This carrier holds the third drive of an exoskeleton's shoulder and slides on a rail to suit the patient's depth.

Datum: rail's underside, on its centreline; x along the rail, z up. The rail is 40 wide and 20 thick, with a 9.2 mm slot along its middle in which an 8 mm stop pin must run, at x = 76. Where the carrier wraps the rail it must stay between x = 28 and 108. An M6 setting screw runs along x at y = 10, z = 28, and the carrier must follow it.

The drive has a flat tongue, 40 wide and 10 thick, with four countersunk M5 holes. Its seat is centred at x = 29, z = 127 and faces +x, 35° above the rail. The holes are at y = 10 and -6, 12 mm either side of the seat's middle along the slope. The drive's round body, 80 across with its axis square to the seat at y = 62, reaches back past the seat, so beside it the carrier must stay below y = 22.

Load: 150 N and 60 N m from arm and payload. Play shows at the hand. Ten a year.

The seat's height and angle are given, so the work is to join it stiffly to the rail. One milled piece of 6061 avoids a joint between slide and post.

The lower block is 60 long and 60 wide and fits over the rail with 0.1 mm of play. Its underside is open, so the post drops on from above; M5 threads in both flanks take a plate that closes the guide.

From there a 34 mm wide post leans toward -x to the seat. A triangular window leaves two legs, 7.8 mm thick at the thinnest and about 26 mm apart, which carry 60 N m in the window's plane as 2.3 kN of push and pull: under 10 MPa. The drive hangs beside the post, so the moment also comes from other sides. Sideways, 60 N m bends the legs, together 17 mm thick, across their 34 mm width at about 18 MPa. As a twist it puts 2.3 kN sideways on each leg, which over half the leg's 50 mm length makes about 40 MPa. 6061-T6 yields at about 240 MPa, so it is stiff rather than merely strong.

The setting screw's M6 thread is cut in the post itself, 16 mm long, with a 6.6 mm clearance hole behind it. An 8 mm hole above the rail holds the stop pin, and four M5 threads in the slope take the drive.

The model, in build123d:

```python
"""J3 post. Rides on the rail, in the rail's coordinates, and is the nut of the depth screw; J3's tongue lies on its slope."""

from collections import namedtuple
from build123d import *

PITCH = {2.5: 0.45, 3: 0.5, 4: 0.7, 5: 0.8, 6: 1, 8: 1.25, 10: 1.5, 12: 1.75, 16: 2}
CLEAR = {2.5: 2.9, 3: 3.4, 4: 4.5, 5: 5.5, 6: 6.6, 8: 9, 10: 11, 12: 13.5}
GRIP = 0.02  # comes off the reamed hole of a pressed dowel
Drive = namedtuple("Drive", "name ratio bore bearing_d bearing_w gear_d gear_l spline_w gear_pcd cup_d boss_d boss_bore boss_pcd boss_screw case_d case_pcd ring_screw "
                            "link_pcd link_screw link_seat encoder_d motor_d motor_l shaft motor_pcd motor_screw motor_pilot plate_t input_d pin "
                            "clock_pin guard_d brake_d brake_pcd brake_nm post_pcd")
SMALL = Drive("Small", 100, 40, 65, 10, 60, 12.5, 5, 54, 43, 27, 11, 19.5, 4, 80, 72, 3, 29, 4, 9, 53, 43, 26, 4, 22, 3, 12, 6, 10, 5, 4, 80, 39, 33, 0.32, 72)  # size 17 short set, 45 mm flat motor
SEAT_Z = 11
HUB_SHOULDER = 3
GEAR_ROOM = 6.5
TONGUE_W = 40
TONGUE_T = 10
TONGUE_HOLES = [(r, y) for r in (52, 68) for y in (-12, 12)]
GUIDE_PLAY = 0.1
GUIDE_KEEPER = 4
SLIDE_SCREW = 6
SLIDE_PIN = 8
WIDTH_BAR = 50
RAIL_X = 100
RAIL_W = 40
RAIL_T = 20
RAIL_LUG = (158, 168)
DEPTH_SCREW_AT = (10, 28)
POST_X, POST_HALF, POST_LIP, POST_TIP = (46, 106), 17, 10, 16
SHOULDER_AT, J3_TILT, J3_FROM_CENTRE = (162, -63, -207), 35, 245
DOWN = (Align.CENTER, Align.CENTER, Align.MAX)
FLIP = Rot(180, 0, 0)
FACING = {"+x": Rot(0, 90, 0), "-x": Rot(0, -90, 0), "+y": Rot(-90, 0, 0), "-y": Rot(90, 0, 0), "+z": Rot(0, 0, 0), "-z": FLIP}


def outline(*corners, plane=Plane.XY):
    """A closed sketch through corners (x, y) or (x, y, radius)."""
    radii = [corner[2] if len(corner) > 2 else 0 for corner in corners]
    with BuildSketch(plane) as sketch:
        with BuildLine():
            if any(radii):
                FilletPolyline(*[corner[:2] for corner in corners], radius=radii, close=True)
            else:
                Polyline(*[corner[:2] for corner in corners], close=True)
        make_face()
    face = sketch.sketch.face()
    return face if face.normal_at().dot(plane.z_dir) > 0 else -face


def spots(facing, *points):
    """Places on a face that looks that way; a screw put there goes into the face."""
    return [Pos(*point) * FACING[facing] for point in points]


def moved(frame, places, out=0):
    """Places taken into another frame, and lifted off their face by out."""
    return [frame * place * Pos(0, 0, out) for place in places]


def holes(places, d, depth, out=0):
    with Locations(*moved(Pos(), places, out)):
        Cylinder(d / 2, depth, align=DOWN, mode=Mode.SUBTRACT)


def tapped(places, d, engaged, out=0):
    """Blind threads, with room for the tap beyond the screw's tip."""
    holes(places, d, engaged + 3.5 * PITCH[d], out)


def block(x, y, z, mode=Mode.ADD):
    """A box between two values on each axis."""
    with Locations((sum(x) / 2, sum(y) / 2, sum(z) / 2)):
        Box(abs(x[1] - x[0]), abs(y[1] - y[0]), abs(z[1] - z[0]), mode=mode)


def both(half):
    return -half, half


def levels(drive):
    """The hub's face, the gear set's top, the housing's top and the motor's face."""
    hub = SEAT_Z + drive.bearing_w + HUB_SHOULDER
    return hub, hub + drive.gear_l, hub + drive.gear_l + GEAR_ROOM, hub + drive.gear_l + GEAR_ROOM + drive.plate_t


J3_ON_SLIDE = Pos(*SHOULDER_AT) * Rot(-J3_TILT, 0, 0) * Pos(0, 0, J3_FROM_CENTRE) * Rot(0, 0, 180)
POST_MIDDLE = sum(POST_X) / 2
DEPTH_SCREW = Pos(RAIL_LUG[1], *DEPTH_SCREW_AT) * FACING["+x"]
DEPTH_KEEPER_SCREWS = spots("-z", *[(x, y, -GUIDE_PLAY - GUIDE_KEEPER) for x in (POST_X[0] + 7, POST_X[1] - 7) for y in both((RAIL_W + POST_LIP) / 2)])


def tongue_screws(outside):
    return spots("+z" if outside else "-z", *[(*hole, levels(SMALL)[2] + TONGUE_T * outside) for hole in TONGUE_HOLES])


RAIL = Plane((RAIL_X, -WIDTH_BAR / 2, 0), x_dir=(0, 0, 1), z_dir=(0, 1, 0)).location


def in_plane(place):
    return place.position.X, place.position.Z


drive, seat, (x0, x1) = RAIL.inverse() * J3_ON_SLIDE, levels(SMALL)[2], POST_X
slope = [in_plane(drive * Pos(0, side * (TONGUE_W / 2 + 2), seat - depth)) for side, depth in ((1, 0), (-1, 0), (-1, POST_TIP))]
with BuildPart() as post:
    extrude(outline((x0, RAIL_T), (x1, RAIL_T), (x1, RAIL_T + 17, 8), *slope, (x0, RAIL_T + 25, 20), plane=Plane.XZ), POST_HALF, both=True)
    block(POST_X, both(RAIL_W / 2 + POST_LIP), (-GUIDE_PLAY, RAIL_T + 8))
    extrude(outline((x0 + 11, RAIL_T + 18, 6.5), (x1 - 13, RAIL_T + 18, 6.5), (x0 - 18, RAIL_T + 90, 6.5), plane=Plane.XZ), RAIL_W, both=True, mode=Mode.SUBTRACT)
    block(POST_X, both((RAIL_W + GUIDE_PLAY) / 2), (-GUIDE_PLAY, RAIL_T), Mode.SUBTRACT)
    holes(spots("-z", (POST_MIDDLE, 0, RAIL_T)), SLIDE_PIN - GRIP, 12)
    holes([DEPTH_SCREW], SLIDE_SCREW, x1 - x0, x1 - RAIL_LUG[1])
    holes(spots("-x", (x0, *DEPTH_SCREW_AT)), CLEAR[SLIDE_SCREW], x1 - x0 - 16)
    tapped(DEPTH_KEEPER_SCREWS, 5, 12, -GUIDE_KEEPER)
    tapped(moved(drive, tongue_screws(True)), 5, 10, -TONGUE_T)

result = post.part
```
